This piece ends a drone's arm and joins arm tube, motor and landing leg. Zero is where the motor's axis crosses the tube's; x points outward along the arm, z up.

- Tube: 10 mm outside, 8 inside, ending at x = -17. It must be bonded and also locked by an M2 screw from below at x = -23.
- Motor: flat base 25.6 mm across, with M3 threads 3.5 mm deep at (±8, 0) and (0, ±9.5). A 6 mm circlip projects below.
- Leg fitting: its face passes through x = -6.5, z = -11.8, and the leg's foot leans 10.5° outward. Two M2 screws, 7.5 mm to each side and 1.2 mm toward the tube, pass its 3 mm flange. A tongue 9.9 mm wide rises 3.9 mm above the face.
- Three 1.4 mm motor leads come out of the tube to the motor, and a 0.8 mm antenna lead goes to the leg.
- Thrust 13 N, torque 0.24 N m; 18 N on a leg for a moment in landing.
- 1,600 a year.

Three joints at different angles would take several milling set-ups, and 1,600 a year pays for a mould. I use PA6-GF30, parted on the tube's axis with 1° of draft. Slides form the tube socket and the slots in the neck's flanks.

The socket is 14 mm deep and starts at 10.1 mm, widening by 0.5° a side so that its core draws. Thrust loads it with 13 N × 24 mm, about 0.31 N m. A boss under the sleeve gives the locking screw 4.2 mm of thread, two diameters.

The motor sits in a shallow recess on a 2.8 mm floor. Its screws pass through into the metal base, so no nylon thread carries thrust. Two cheeks, 10.2 mm apart, take the leg's tongue between them and end square to the leg, with M2 threads 5.8 mm deep.

A pocket behind the motor lets the leads rise, and a 3 mm hole takes the antenna lead down. The neck is cored from below to avoid a thick lump.

CAD program (CadQuery, mm):

```python
"""Motor mount."""

from math import radians, tan
import cadquery as cq

PITCH = {1.6: 0.35, 2: 0.4, 2.5: 0.45, 3: 0.5}
CLEAR = {1.6: 1.8, 2: 2.2, 2.5: 2.7, 3: 3.2}  # ISO 273, fine, but medium for M1.6
LEAD_IN = 0.3  # chamfer on bores and spigots
TUBE_D = 10
GLUE_PLAY = 0.1
SLEEVE_XS, SLEEVE_W, SLEEVE_CHAMFER = (-31, -15), 14, 1.2
TUBE_END, MOUNT_PIN_X = -17, -23
PIN_BOSS_D, PIN_BOSS_Z = 5.5, -9.3  # under the sleeve: the screw that pins the tube grips two diameters of nylon
NECK_XS, NECK_W, NECK_TOP = (-17, -3.5), 19.6, 4
SEAT_Z, SEAT_D, DISC_D, DISC_ZS = 2, 26.2, 28.6, (-0.8, 3.5)
CHEEK_XS, CHEEK_GAP = (-11.5, -3.5), 10.2
MOUNT_DRAFT, SOCKET_DRAFT = 1, 0.5  # the mount is parted on the tube's axis
MOUNT_SLOT_XS, MOUNT_SLOT_ZS, MOUNT_SLOT_H, MOUNT_SLOT_DEEPS = (-16, -10.8), (0.8, -4.2), 3.2, (1.6, 2.8)
LEAD_POCKET, LEAD_POCKET_Z = (TUBE_END - 1, -11.8, -3.2, 3.2), -3.5  # the leads rise here to the motor
NECK_CORE_XS, SOCKET_THREAD = (-11.2, -4.8), 5.8  # the neck is cored from below, round the head of a motor screw
LEG_ROOT = (-6.5, 0, -11.8)
LEG_SPLAY = 10.5
SOCKET_SCREWS = [(-1.2, s * 7.5) for s in (-1, 1)]
MOTOR_HOLES = [(8, 0), (-8, 0), (0, 9.5), (0, -9.5)]  # standard 16 x 19 pattern, M3
COAX_HOLE_D = 3
COAX_HOLE_X = -13.8
SIDES = (-1, 1)  # left, right


def rectangle(u0, u1, v0, v1, radius):
    return (
        cq.Sketch()
        .push([((u0 + u1) / 2, (v0 + v1) / 2)])
        .rect(u1 - u0, v1 - v0)
        .reset()
        .vertices()
        .fillet(radius)
    )


def prism(shape, z0, z1, plane="XY", taper=0):
    """Extrudes an outline from z0 to z1 along the normal of its plane."""
    return cq.Workplane(plane).workplane(offset=z0).placeSketch(shape).extrude(z1 - z0, taper=taper)


def disc(d, z0, z1, x=0, y=0):
    return cq.Workplane("XY", origin=(x, y, z0)).circle(d / 2).extrude(z1 - z0)


def boss(d, z0, z1, x=0, y=0, draft=1):
    """A drafted boss, d across at z0 and narrower at z1."""
    height = abs(z1 - z0)
    way = cq.Vector(0, 0, 1 if z1 > z0 else -1)
    cone = cq.Solid.makeCone(d / 2, d / 2 - height * tan(radians(draft)), height, cq.Vector(x, y, z0), way)
    return cq.Workplane(obj=cone)


def drill(plane, points, d, depth):
    return cq.Workplane(plane).pushPoints(points).circle(d / 2).extrude(depth)


LEG_FRAME = cq.Plane(cq.Location(LEG_ROOT, (0, 1, 0), -LEG_SPLAY))  # on the motor mount


def mount_slots(side):
    """The two slots in a flank of the neck, and the room outside them."""
    half = MOUNT_SLOT_H / 2
    slots = cq.Workplane("XY")
    for z, deep in zip(MOUNT_SLOT_ZS, MOUNT_SLOT_DEEPS):
        shape = rectangle(*MOUNT_SLOT_XS, z - half, z + half, half - 0.01)
        slots = slots.add(prism(shape, -side * (NECK_W / 2 - deep), -side * DISC_D / 2, "XZ"))
    return slots.combine()


def tube_socket():
    """The room for the tube and its adhesive, which widens toward the mouth."""
    end = SLEEVE_XS[0]
    deep, r = TUBE_END - end, (TUBE_D + GLUE_PLAY) / 2
    mouth = r + deep * tan(radians(SOCKET_DRAFT))
    return (
        cq.Workplane("XY")
        .polyline([(TUBE_END, 0), (TUBE_END, r), (end + LEAD_IN, mouth), (end, mouth + LEAD_IN), (end, 0)])
        .close()
        .revolve(360, (0, 0), (1, 0))
    )


def mount_moulding():
    half, neck, c = SLEEVE_W / 2, NECK_W / 2, SLEEVE_CHAMFER
    flank = half - (half - c) * tan(radians(MOUNT_DRAFT))
    mount = (
        cq.Workplane("YZ")
        .workplane(offset=SLEEVE_XS[0])
        .polyline([(-half, 0), (-flank, half - c), (c - flank, half), (flank - c, half), (flank, half - c), (half, 0)])
        .mirrorX()
        .extrude(SLEEVE_XS[1] - SLEEVE_XS[0])
    )
    for z in (-half, NECK_TOP):
        mount = mount.union(prism(rectangle(*NECK_XS, -neck, neck, 1.5), 0, z, taper=MOUNT_DRAFT))
    for z in DISC_ZS:
        mount = mount.union(boss(DISC_D, 0, z, draft=MOUNT_DRAFT))
    mount = mount.union(boss(PIN_BOSS_D, 0, PIN_BOSS_Z, MOUNT_PIN_X, 0, draft=MOUNT_DRAFT))
    for s in SIDES:
        cheek = rectangle(*CHEEK_XS, *sorted((s * CHEEK_GAP / 2, s * neck)), 1.5)
        mount = mount.union(prism(cheek, 0, -16, taper=MOUNT_DRAFT))
    mount = (
        mount
        .cut(cq.Workplane(LEG_FRAME).rect(30, 30).extrude(-6))  # the cheeks end square to the leg
        .cut(disc(SEAT_D, SEAT_Z, NECK_TOP))
        .cut(disc(6.4, -half, SEAT_Z))  # room for the shaft's circlip
        .cut(drill(cq.Plane.XY((0, 0, SEAT_Z)), MOTOR_HOLES, CLEAR[3], DISC_ZS[0] - SEAT_Z))
        .cut(prism(rectangle(*NECK_CORE_XS, -CHEEK_GAP / 2, CHEEK_GAP / 2, 2), -half, DISC_ZS[0], taper=MOUNT_DRAFT))
        .cut(tube_socket())
        .cut(prism(rectangle(*LEAD_POCKET, 1.6), half, LEAD_POCKET_Z, taper=MOUNT_DRAFT))
        .cut(disc(COAX_HOLE_D, -half, LEAD_POCKET_Z, COAX_HOLE_X, 0))  # antenna lead to the leg
    )
    for s in SIDES:
        mount = mount.cut(mount_slots(s))
    return mount


result = (
    mount_moulding()
    .cut(disc(2, PIN_BOSS_Z, 0, MOUNT_PIN_X, 0))
    # Blind threads, with the tap drill two pitches deeper.
    .cut(drill(LEG_FRAME, SOCKET_SCREWS, 2, SOCKET_THREAD))
    .cut(drill(LEG_FRAME, SOCKET_SCREWS, 2 - PITCH[2], SOCKET_THREAD + 2 * PITCH[2]))
)
```
